A mower's batteries and controls sit in a box at its rear. This part forms the box's two sides and back, and closes the chassis below. Coordinates are x from the middle, y rearward and z up, in mm.

- Chassis walls: outer faces x = ±299, ending at y = 1195. Between z = 385 and 390, fender plates reach in to x = ±294 and back to y = 1197.
- The chassis is open at the back from z = 150 up.
- A front sheet closes the box at y = 965 to 967.
- The lid's underside is at z = 565 back to y = 1076, then falls to about 528 at the rear. One M6 screw a side holds it, at (1062, 553).
- Left side: stop button (1135, 508) and key switch (1068, 457), both for 22 mm holes; display 56 x 28 at (1066, 507); breaker 36 x 45 at (1003, 455), its M4 screws 18 x 62 apart.
- 92 mm fans, screws 82.5 apart: left (1137, 442), right (1080, 482).
- Cleaned with air. 300 needed yearly.

Three walls with many cut-outs suit one laser-cut sheet with two folds. I use 2 mm DC01, which folds cleanly and is stiff enough once the front sheet and chassis are welded on.

The sides stand on the fenders at z = 390. The back runs on down to z = 150, so the same piece closes the chassis. Between z = 385 and 390 it narrows to 586 mm to pass between the fender plates.

The upper edges follow the lid. They stop at z = 562.5 along the flat part, 2.5 mm under it, so the lid never rocks on them.

Each fan blows through three rings of 5 mm slots, too narrow for a finger. That is enough for a box cleaned with air; it would not keep out a hose. Openings for the display and breaker have 0.3 and 0.6 mm to spare. The lid's screws get 8.7 mm holes for self-clinching nuts, since 2 mm sheet is too thin for an M6 thread.

CAD program (build123d, mm):

```python
"""Box shell."""

from build123d import *

SIDES = (1, -1)  # left, right
SHEET = 2  # thickness
CLEAR = {3: 3.4, 4: 4.5, 6: 6.6, 8: 9, 10: 11, 12: 13}
WALL_X, WALL_T = 294, 5
WALL_OUT = WALL_X + WALL_T
WALL_REAR = 1195
WALL_TOP = 385
FENDER_Z = WALL_TOP + WALL_T
BOX_FRONT, BOX_RIDGE, BOX_TOP, BOX_EAVE = 965, 1076, 567, 530
BOX_REAR = WALL_REAR + SHEET
LID_SCREW = (1062, 553)
FANS = ((1137, 442), (1080, 482))
FAN_HOLES = 82.5
STOP_BUTTON, KEY_SWITCH, PANEL_HOLE = (1135, 508), (1068, 457), 22.3
DISPLAY, DISPLAY_CUT = (1066, 507), (56, 28)
BREAKER, BREAKER_CUT = (1003, 455), (36, 45)
BREAKER_SCREWS = [(s * BREAKER_CUT[0] / 4, way * 31) for s in SIDES for way in SIDES]
CLINCH_HOLE = 8.7  # self-clinching nut M6


def strip(points, t, r):
    """The section of a bent sheet that lies left of the points; r is the inner radius, unless a point has its own."""
    radii = []
    for a, b, c in zip(points, points[1:], points[2:]):
        to_left = (b[0] - a[0]) * (c[1] - b[1]) > (b[1] - a[1]) * (c[0] - b[0])
        radii.append((b[2] if len(b) > 2 else r) + t * to_left)
    with BuildLine() as line:
        FilletPolyline(*[p[:2] for p in points], radius=radii)
    face = Face(line.wire().offset_2d(t, side=Side.LEFT))
    return face if face.normal_at().Z > 0 else -face


def square(side):
    return [(u * side / 2, v * side / 2) for u in SIDES for v in SIDES]


def vent(centre):
    """Three rings of three slots and the four screw holes of a fan, as a sketch round the centre."""
    with BuildSketch(mode=Mode.PRIVATE) as grille:
        for radius, gap in ((16, 56), (26.5, 28), (37, 20)):
            for k in range(3):
                SlotArc(Edge.make_circle(radius, start_angle=120 * k - 30 + gap / 2, end_angle=120 * k + 90 - gap / 2), 5)
        with Locations(*square(FAN_HOLES)):
            Circle(CLEAR[4] / 2)
    return Pos(*centre) * grille.sketch


rear_top = BOX_EAVE - 5
with BuildPart() as shell:
    with BuildSketch(Plane.XY.offset(FENDER_Z)):
        add(strip([(WALL_OUT, BOX_FRONT), (WALL_OUT, BOX_REAR), (-WALL_OUT, BOX_REAR), (-WALL_OUT, BOX_FRONT)], SHEET, SHEET))
    extrude(amount=BOX_TOP - FENDER_Z)
    with BuildSketch(Plane.YZ):
        Polygon((BOX_FRONT, BOX_TOP - 4.5), (BOX_RIDGE - 1, BOX_TOP - 4.5), (BOX_REAR - 6, rear_top), (BOX_REAR, rear_top), (BOX_REAR, BOX_TOP), (BOX_FRONT, BOX_TOP), align=None)
    extrude(amount=WALL_OUT, both=True, mode=Mode.SUBTRACT)
    with BuildSketch(Plane.XZ.offset(-BOX_REAR)):  # the rear wall runs on down and closes the chassis
        with Locations((0, WALL_TOP)):
            Rectangle(2 * WALL_OUT, WALL_TOP - 150, align=(Align.CENTER, Align.MAX))
            Rectangle(2 * (WALL_X - 1), WALL_T, align=(Align.CENTER, Align.MIN))
    extrude(amount=SHEET)
    for s, fan in zip(SIDES, FANS):
        with BuildSketch(Plane.YZ.offset(s * WALL_OUT)):
            add(vent(fan))
            with Locations(LID_SCREW):
                Circle(CLINCH_HOLE / 2)
        extrude(amount=-s * SHEET, mode=Mode.SUBTRACT)
    with BuildSketch(Plane.YZ.offset(WALL_OUT)):  # switch panel
        with Locations(STOP_BUTTON, KEY_SWITCH):
            Circle(PANEL_HOLE / 2)
        with Locations(DISPLAY):
            Rectangle(DISPLAY_CUT[0] + 0.3, DISPLAY_CUT[1] + 0.3)
        with Locations(BREAKER):
            Rectangle(BREAKER_CUT[0] + 0.6, BREAKER_CUT[1] + 0.6)
            with Locations(*BREAKER_SCREWS):
                Circle(CLEAR[4] / 2)
    extrude(amount=-SHEET, mode=Mode.SUBTRACT)

result = shell.part
```
